- A driverless vehicle has a bay for battery or electrics in each side, with a wheel space before and behind it. This wall separates bay from wheel.
- It stands upright across the vehicle. Heights are above the ground, y is from the vehicle's centre.
- Neighbours, all steel: girder face at y 468.4, outer wall's inner face at y 696.6, floor at 72, underside of the top plate at 459.2.
- Cables pass at y 522, 548 and 574, height 365, and at y 605, height 416. The thickest is 11 mm. Not every wall gets every cable.
- It sees dust from the wheel and no load beyond steadying the outer wall.
- The bay's electrics give off some heat.
- Four positions per vehicle, 120 walls a year.

Its outline follows from the four neighbours: 228 × 387 mm. What remains is thickness and holes. With no real load, 3.42 mm S235 is enough to weld without burning through and to steady the outer wall. It is a flat laser blank.

Each cable needs a rubber grommet against the cut edge. A standard one with a 14 mm bore passes the 11 mm cable and snaps into a 20 mm hole; its 3.5 mm groove suits this sheet. At the 26 mm spacing of the three lower cables, 6 mm of steel remains between holes, and the 24 mm flanges just clear each other.

All four walls get all four holes, though some stay unused. That makes one drawing and one blank for every position. An unused hole must not stay open: it would let the wheel's dust in to the electrics and do little for their heat. In still air, with the bay 20 K warmer, a 20 mm hole passes about 0.2 W, the sheet itself about 7 W. So each unused hole is closed with a blind rubber grommet for a 20 mm hole. Dust also gets past a cable in its 14 mm bore, where even the 11 mm one leaves 1.5 mm all round, so that gap is packed with duct sealing putty, which stays soft.

CAD program (CadQuery, mm):

```python
"""Partition, drawn lying flat: x is the distance from the vehicle's centre (the brief's y), y is the height above the ground."""

import cadquery as cq

T3 = 3.42
T5 = 4.76
T6 = 6.35
HALF = 700
FLOOR_Z = 72  # top of the base plate
TOP_Z = 464
WALL_TOP = TOP_Z - T5
INNER = HALF - T3
WELL = (545, 462)  # half sizes of the room for the lift
FITTING_Z = 405
GIRDER_Y = WELL[1]
BATTERY_WAYS, BMS_WAY, BATTERY_WAY_Z = (548, 574), 522, 365  # y of the three lower cables, and their height
CONTACT_CLAMP = 11
LOOP_WAY = (605, FITTING_Z + CONTACT_CLAMP)  # through the partitions, for the brake release loop
GROMMET = (20, 14, 24)

plate = (
    cq.Workplane("XY")
    .moveTo(GIRDER_Y + T6, FLOOR_Z)
    .lineTo(INNER, FLOOR_Z)
    .lineTo(INNER, WALL_TOP)
    .lineTo(GIRDER_Y + T6, WALL_TOP)
    .close()
    .extrude(T3)
)

holes = (
    cq.Workplane("XY")
    .pushPoints([(y, BATTERY_WAY_Z) for y in (*BATTERY_WAYS, BMS_WAY)] + [LOOP_WAY])
    .circle(GROMMET[0] / 2)
    .extrude(T3)
)

result = plate.cut(holes)
```
